At the nose of an overhead carriage, a support joins two girders and holds a cover panel and two camera arms that splay outward and down. From the centreline and the level of the arms' upper corners, which lie 315 mm out, the 5 mm girders end on its rear face at ±312.5 mm and reach 248 mm down; the panel has M5 screws at ±260 mm, 40 and 230 mm down; each arm is 170 mm wide, slopes 38° from vertical, and has M5 screws at 110 and 300 mm along it, 38 mm in from its outer edge, and at 300 mm along, 132 mm in. Each arm with its camera weighs about 3 kg and is shaken sideways at 10 m/s²; ten a year, with low weight wanted so far forward.

Panel, arms and girders all meet one upright plane, so a single flat plate can locate them together. It is laser-cut from 6 mm S235, tapped, and welded to the girders' ends.

The plate spans both girders and grows an ear at each lower corner, 38° from vertical like the arm in front of it. The ears carry the arm screws out to 300 mm along the arm. With 190 mm between screws along the arm and 94 mm across it, the screws hold the arm's angle when the carriage brakes; the side force is only about 3 kg × 10 m/s² = 30 N.

All ten screws thread into the plate. Six millimetres gives M5 more than seven turns, so nobody has to reach behind with nuts.

A window of 450 × 138 mm between the girders takes out 2.9 kg. The bands above and below it still tie the two girders together.

The part in FreeCAD (millimetres):

```python
"""Yoke. Its front face is y = 0; z = 0 lies 105 above the level of the arms' upper corners."""

import math
import FreeCAD as App
import Part
from FreeCAD import Vector


def row(count, pitch, middle=0):
    """Evenly spaced places about a middle."""
    return [middle + (k - (count - 1) / 2) * pitch for k in range(count)]


def grid(xs, ys):
    return [(x, y) for x in xs for y in ys]


def both_halves(half):
    """An outline from the corners of its right half."""
    return [*half, *[(-x, y) for x, y in half[::-1]]]


YOKE_W = 630
YOKE_TOP = -105
YOKE_LOW = -378
BULKHEAD_T = 6
YOKE_SCREWS = grid(row(2, 520), (-145, -335))
SPLAY = 38
SPLAY_SCREWS, YOKE_EAR = ((110, 38), (300, 38), (300, 132)), ((220, 152), (330, 152), (330, 18), (25, 18))  # along and across the arm


def pierce(shape, points, d):
    """Round holes through the plate."""
    return shape.cut([Part.makeCylinder(d / 2, BULKHEAD_T, Vector(x, 0, z), Vector(0, 1, 0)) for x, z in points])


def panel(x0, x1, z0, z1, r):
    """A rounded rectangle between limits, as thick as the plate."""
    box = Part.makeBox(x1 - x0, BULKHEAD_T, z1 - z0, Vector(x0, 0, z0))
    return box.makeFillet(r, [e for e in box.Edges if e.BoundBox.YLength > BULKHEAD_T / 2])


def on_splay(points, side):
    """Points along and across a splayed arm, as x and z of the carriage."""
    s, c = math.sin(math.radians(SPLAY)), math.cos(math.radians(SPLAY))
    return [(side * (YOKE_W / 2 + a * s - b * c), YOKE_TOP - a * c - b * s) for a, b in points]


outline = [Vector(x, 0, z) for x, z in both_halves(on_splay(YOKE_EAR, 1))]
yoke = Part.Face(Part.makePolygon(outline + outline[:1])).extrude(Vector(0, BULKHEAD_T, 0))
yoke = yoke.cut(panel(-225, 225, YOKE_LOW + 60, YOKE_TOP - 75, 30))
yoke = pierce(yoke, YOKE_SCREWS + on_splay(SPLAY_SCREWS, 1) + on_splay(SPLAY_SCREWS, -1), 5)

result = yoke
Part.show(result)
```
